One block joins the sole plate of a leg exoskeleton to its ankle, and the same form must serve both legs. Datum: the floor under the ankle axis, x toward the leg, y forward, z up.

- The plate's 3 mm lug lies on your face at x 13.5. Two 6 mm dowels at y ±14, z 25 locate it, glued in slip-fit bores. M5 screws sit at y ±12, z 34, and M4 screws at y ±12, z 16.
- The ankle fork hangs on a pin, 6 x 40 mm, along y at x -6.5, z 64, also glued in. Its knuckle has a 6 mm radius and is 26 mm long over its bush flanges.
- The fork's shoulders are flat at z 70.3. They must land on you after a roll of 12 degrees toward the other leg and 15 degrees away.

60 N m acts about the sideways axis, with 440 N down. Stay within y ±21 and above z 6. Sweat and floor water get in. 400 a year.

The moment reaches the block through two knuckles, one at each end of the pin. A gap of 26.4 mm takes the fork with 0.4 mm of play and leaves knuckles 7.8 mm long, 34 mm apart at their middles. The worse one sees 60 / 0.034 + 440 / 2 = 2.0 kN, or about 50 MPa on the 6.8 mm of pin in it. At the lug a dowel brings up to 60 / 0.028 + 440 / 2 = 2.4 kN.

Aluminium 7075 carries that easily and keeps the foot light. The block is milled, with its profile cut from one end, and anodised against sweat.

Below, it is a plain blade 8 mm thick; above, it spreads sideways to reach under the pin. The top is a roof with slopes of 12 and 15 degrees, so the shoulders land flat instead of on an edge.

Pin and dowel bores are 6.03 mm, a slip fit that leaves no hoop stress. All holes are symmetrical fore and aft, so the block turns round for the other leg.

The part in build123d (millimetres):

```python
"""Foot upright."""

from math import cos, radians, sin
from build123d import *

ROLL_X, ROLL_Z = -6.5, 64  # fore-and-aft hinge of the ankle
ROLL_IN, ROLL_OUT = 12, 15
POST_THREAD = 4
PIN_SLIP = 6.03  # roll and lug pins slip in with retaining compound, which seals their bores and leaves no hoop stress round them
LEAD_IN = 0.3
BUSH_FLANGE_T = 1
INNER_LUG_X = 13.5
PLATE_SCREWS, LUG_SCREW = [(12, 34), (-12, 34)], (12, 16)
LUG_PINS = [(14, 25), (-14, 25)]
STRAP_POST = (-12, 16)
HINGE_L, KNUCKLE_L, KNUCKLE_R, KNUCKLE_PLAY = 42, 24, 6, 0.4
NOTCH_L, NOTCH_Z, UPRIGHT_T = KNUCKLE_L + 2 * BUSH_FLANGE_T + KNUCKLE_PLAY, 54.5, 8
UPRIGHT = [(5.5, 57, 9), (13.5, 45, 4), (13.5, 6), (5.5, 6), (5.5, 41, 9), (-12.5, 59, 3)]  # x, z, radius
SHOULDER_Z = 70.3


def outline(corners):
    """A polygon through corners (u, v) or (u, v, radius)."""
    with BuildSketch() as sketch:
        Polygon(*[corner[:2] for corner in corners], align=None)
        for u, v, *radius in corners:
            if radius:
                fillet(sketch.vertices().sort_by_distance((u, v))[0], radius[0])
    return sketch.sketch


def discs(d, *centres):
    with BuildSketch() as sketch:
        with Locations(*(centres or [(0, 0)])):
            Circle(d / 2)
    return sketch.sketch


def across(sketch, x0, x1, mode=Mode.ADD):
    """Extrudes a side view (y, z) from x0 to x1."""
    return extrude(Plane.YZ.offset(x0) * sketch, amount=x1 - x0, dir=(1, 0, 0), mode=mode)


def along(sketch, y0, y1, mode=Mode.ADD):
    """Extrudes an end view (x, z) from y0 to y1."""
    return extrude(Plane.XZ.offset(-y0) * sketch, amount=y1 - y0, dir=(0, 1, 0), mode=mode)


def spots(x, points, way=1):
    """Places at (y, z) on the face at x, which looks along +x or -x."""
    return [Pos(x, *point) * Rot(0, 90 * way, 0) for point in points]


def seat_bore(places, d, depth, lead_in=LEAD_IN):
    """A bore with a lead-in."""
    with Locations(*places):
        CounterSinkHole(d / 2, d / 2 + lead_in, depth, 90)


def knuckle_notch():
    """The gap between the upright's knuckles, with a lead-in at its mouth."""
    half, top = NOTCH_L / 2, ROLL_Z + KNUCKLE_R
    right = [(half, NOTCH_Z, 3.2), (half, top - 0.6), (half + 2, top + 1.4), (half + 2, top + 16)]
    return outline(right + [(-y, *rest) for y, *rest in reversed(right)])


def upright_outline():
    """Its top is a roof: at each end of the roll the fork's shoulders land flat on one of its slopes."""

    def slope(roll, reach):
        s, c, lift = sin(radians(roll)), cos(radians(roll)), SHOULDER_Z - ROLL_Z
        return [(ROLL_X + (lift - KNUCKLE_R * c) / s, ROLL_Z + KNUCKLE_R), (ROLL_X + reach, ROLL_Z + (lift - reach * s) / c)]

    return outline(slope(-ROLL_IN, -KNUCKLE_R)[::-1] + slope(ROLL_OUT, 2 * KNUCKLE_R) + UPRIGHT)


with BuildPart() as upright:
    along(upright_outline(), -HINGE_L / 2, HINGE_L / 2)
    across(knuckle_notch(), -20, 20, Mode.SUBTRACT)
    seat_bore([Pos(ROLL_X, HINGE_L / 2, ROLL_Z) * Rot(-90, 0, 0)], PIN_SLIP, HINGE_L)
    seat_bore(spots(INNER_LUG_X - UPRIGHT_T, LUG_PINS, -1), PIN_SLIP, UPRIGHT_T)
    across(discs(5, *PLATE_SCREWS), 0, INNER_LUG_X, Mode.SUBTRACT)
    across(discs(POST_THREAD, STRAP_POST, LUG_SCREW), 0, INNER_LUG_X, Mode.SUBTRACT)

result = upright.part
```
